Each motor pod of a spray drone gets knocked when the arm is folded or loaded on a trailer. Design a bumper round it that carries no flight load. It has to go on from below, once motor and controller are fitted.

Datum: the rotor's axis, and the arm tube's axis as z = 0; x is negative toward the aircraft. Inside lies a mount with a plate 92 mm wide, from x = -128 to 32 and z = 27 to 33, and a clamp 36 mm wide round a 56 mm sleeve. Screw heads stand out 6 mm below the plate and 4 mm from one side of the clamp, and rivet heads 1.3 mm from both sides of the sleeve at z = 0. The motor's foot on the plate is 94 mm across, up to z = 43. Above, a spinning ring 147 mm across starts at z = 61. A controller 116 mm wide sits on the plate from x = -126 to -76. Below, a bracket that is added later starts at z = -36. The plate's edges have M3 threads at x = -28, z = 30. Expect sun and farm chemicals. 800 a year.

Foam takes knocks at little weight, and 800 a year justify a mould. The body is twelve-sided, 171 mm across flats at its widest, so it stands 12 mm outside the spinning ring and is hit first. It stops at z = 57, 4 mm under that ring. A box-shaped tail covers the mount toward the arm and ends at z = 32.5, just below the controller.

The hollow runs right through, so that the guard can be pushed up over the clamp. It widens upward in steps: a way for tube and clamp, a seat for the plate, then a well 138 mm across for the motor, with a recess for its foot. One core forms all this from above. The sides of the tube's way lean 3.5° or more, because core and cavity shut against each other there.

Two M3 screws come in from the sides, with their heads sunk in tapered holes that slides form.

The model, in build123d:

```python
"""Pod guard."""

from functools import cache
from build123d import *

ADD = Mode.ADD
CUT = Mode.SUBTRACT
Y = Vector(0, 1, 0)
MOUNT_W = 92
MOUNT_TOP = 33
GUARD_ROWS = [(-31, 67), (2, 85.5), (45, 84), (57, 76)]  # height, half width across the twelve flats
GUARD_BOX = [(-31, -116, 36), (2, -126, 57), (32.5, -125, 56)]  # height, inboard end, half width
GUARD_WAY = [(-40, 178, 44), (-12, 179, 58), (20, 180, 62)]  # height, length, width; its sides lean 3.5 degrees or more, as core and cavity shut on them
GUARD_SCREW = (-28, 73, 30)
CARRIER_FOOT_D = 94


def rod(at, way, d, length, mode=ADD, end_d=None):
    with Locations(Plane(at, z_dir=way)):
        if end_d is None:
            Cylinder(d / 2, length, align=(Align.CENTER, Align.CENTER, Align.MIN), mode=mode)
        else:
            Cone(d / 2, end_d / 2, length, align=(Align.CENTER, Align.CENTER, Align.MIN), mode=mode)


def outline(points):
    """A closed sketch through (u, v) or (u, v, corner radius)."""
    with BuildSketch() as sketch:
        with BuildLine():
            Polyline([p[:2] for p in points], close=True)
        make_face()
        for u, v, radius in (p for p in points if len(p) == 3):
            fillet(sketch.vertices().sort_by_distance((u, v, 0))[0], radius)
    return sketch.sketch


def panel(w, h, radius=0, at=(0, 0)):
    with BuildSketch() as sketch:
        with Locations(at):
            RectangleRounded(w, h, radius) if radius else Rectangle(w, h)
    return sketch.sketch


def flats(across, count=6):
    with BuildSketch() as sketch:
        RegularPolygon(across / 2, count, major_radius=False, rotation=180 / count)
    return sketch.sketch


def stacked(rows, mode=ADD):
    """A ruled loft through (height, sketch)."""
    loft([Plane.XY.offset(z) * sketch for z, sketch in rows], ruled=True, mode=mode)


def turned(profile, mode=ADD, at=Location()):
    """A revolve about z of (diameter, z)."""
    revolve(at * (Plane.XZ * outline([(d / 2, *rest) for d, *rest in profile])), Axis.Z.located(at), mode=mode)


def guard_room():
    """The guard's hollow, open at the top: motor well with room for the motor's foot, seat of the mount's plate, and the way for tube and clamp."""
    with BuildPart() as part:
        turned([(0, MOUNT_TOP - 1), (CARRIER_FOOT_D + 2, MOUNT_TOP - 1), (CARRIER_FOOT_D + 3, 36), (138, 36), (140, 60), (0, 60)])
        stacked([(19, panel(180, MOUNT_W - 0.2, 3, (-55, 0))), (60, panel(182, MOUNT_W + 1.4, 3, (-55, 0)))])
        stacked([(z, panel(length, width, 3, (-56, 0))) for z, length, width in GUARD_WAY])
    return part.part


def guard_screw_way(s):
    x, y, z = GUARD_SCREW
    with BuildPart() as part:
        rod((x, s * y, z), Y * s, 10, 40, end_d=12)
        rod((x, s * y, z), Y * -s, 3.8, y - MOUNT_W / 2 + 1, end_d=3.2)
    return part.part


@cache
def make_pod_guard():
    with BuildPart() as part:
        stacked([(z, flats(2 * half, 12)) for z, half in GUARD_ROWS])
        split(bisect_by=Plane((GUARD_ROWS[1][1], 0, 0), z_dir=(3, 0, -4)), keep=Keep.BOTTOM)
        stacked([(z, panel(-30 - x, 2 * half, 5, ((x - 30) / 2, 0))) for z, x, half in GUARD_BOX])
        add([guard_room(), guard_screw_way(-1), guard_screw_way(1)], mode=CUT)
    return part.part


result = make_pod_guard()
```
